This is the floor of a benchtop fume enclosure: it lies on the bench under a unit of up to 50 kg, carries 15 kg of apparatus and, with a sill, two kerbs and a rear wall joined to it, keeps in a 5 litre spill of water, bleach, ethanol or solvent. Measured from the enclosure's rear plane, its middle line and the bench, the rear wall's face is at 39 mm and the sill's front at 601 mm, while 6 mm clear side panels stand on the floor from 7 mm forward, their inner faces 305 mm from the middle. At 586 mm forward and 15 mm up, an M6 screw clamps each panel to its kerb through 12 mm spacer rings that reach 3.2 mm out from the panel and must not bear on this part; 400 are needed a year.

The floor is flat 1.2 mm DC01 steel, so the load goes straight into the bench and the sheet hardly bends. It is laser cut, folded, welded to its neighbours and coated with epoxy powder, which is what a spill touches.

Rims 27 mm high rise at both sides and the rear. The side rims stand 1.2 mm outside the panels, so they guide the panels without gripping them. A 14 mm hole in each lets the 12 mm spacer rings through. The rings end 0.8 mm beyond the rim's outer face, so the screw clamps the panel and never the rim.

The front has no rim, since the sill closes it at 601 mm. The side rims' front corners are rounded to 15 mm, where sleeves pass. The folded rear corners are welded shut.

The part in build123d (millimetres):

```python
"""Tray."""

from build123d import *

SHEET = 1.21
BEND_R = 1.2
BEND = SHEET + BEND_R  # outside radius
RELIEF, SEAM = 0.6, 0.5  # at the folded rear corners, which are welded shut, but drawn open
HALF = 305  # to the inside of a side panel
PANEL = 6
WALL_X = 39
TRAY_BACK, TRAY_FRONT, TRAY_RIM, TRAY_NOSE = 4, 601, 27, 15
RIM_PLAY = 1.2
RIM_HOLE = 14
SILL_X = 586
SILL_Z = 15
LOW = (Align.CENTER, Align.CENTER, Align.MIN)
FORE = (1, 0, 0)


def facing(point, way):
    return Plane(point, z_dir=way).location


def folded(points, radii=None, t=SHEET):
    """The section of a bent sheet, which lies to the left of the line through the points; radii are inside ones."""
    face = [Vector(p) for p in points]
    lefts = [Vector(a.Y - b.Y, b.X - a.X).normalized() for a, b in zip(face, face[1:])]
    back = [p + (a + b) * t / (1 + a.dot(b)) for p, a, b in zip(face, lefts[:1] + lefts, lefts + lefts[-1:])]
    with BuildSketch() as section:
        Polygon(*face, *back[::-1], align=None)
        for p, q, a, b, radius in zip(face[1:], back[1:], lefts, lefts[1:], radii or [round(t, 1)] * 4):
            outer, inner = (p, q) if a.cross(b).Z > 0 else (q, p)
            fillet(section.vertices().sort_by_distance(inner)[0], radius)
            fillet(section.vertices().sort_by_distance(outer)[0], radius + t)
    return section.sketch


def channel(width, height, lip=0, t=SHEET):
    right = [(width / 2, 0), (width / 2, height)] + [(width / 2 - lip, height)] * bool(lip)
    return folded([(-x, z) for x, z in reversed(right)] + right, t=t)


half, foot = HALF + PANEL + RIM_PLAY + SHEET, BEND + RELIEF
with BuildPart() as tray:
    extrude(Plane.YZ.offset(TRAY_BACK + BEND) * channel(2 * half, TRAY_RIM), TRAY_FRONT - TRAY_BACK - BEND, dir=FORE)
    fillet(tray.edges().filter_by(Axis.Y).group_by(Axis.X)[-1].group_by(Axis.Z)[-1], TRAY_NOSE)
    extrude(Plane.XZ * folded([(TRAY_BACK, TRAY_RIM), (TRAY_BACK, 0), (WALL_X, 0)]), half - BEND, both=True)
    with Locations((TRAY_BACK + BEND, 0, foot)), GridLocations(0, 2 * half - SHEET, 1, 2):
        Box(2 * BEND, SHEET, TRAY_RIM - foot, align=LOW)
    with Locations((TRAY_BACK + SHEET / 2, 0, foot)):
        Box(SHEET, 2 * (half - SHEET - SEAM), TRAY_RIM - foot, align=LOW)
    with Locations(facing((SILL_X, 0, SILL_Z), (0, 1, 0))):
        Hole(RIM_HOLE / 2)

result = tray.part
```
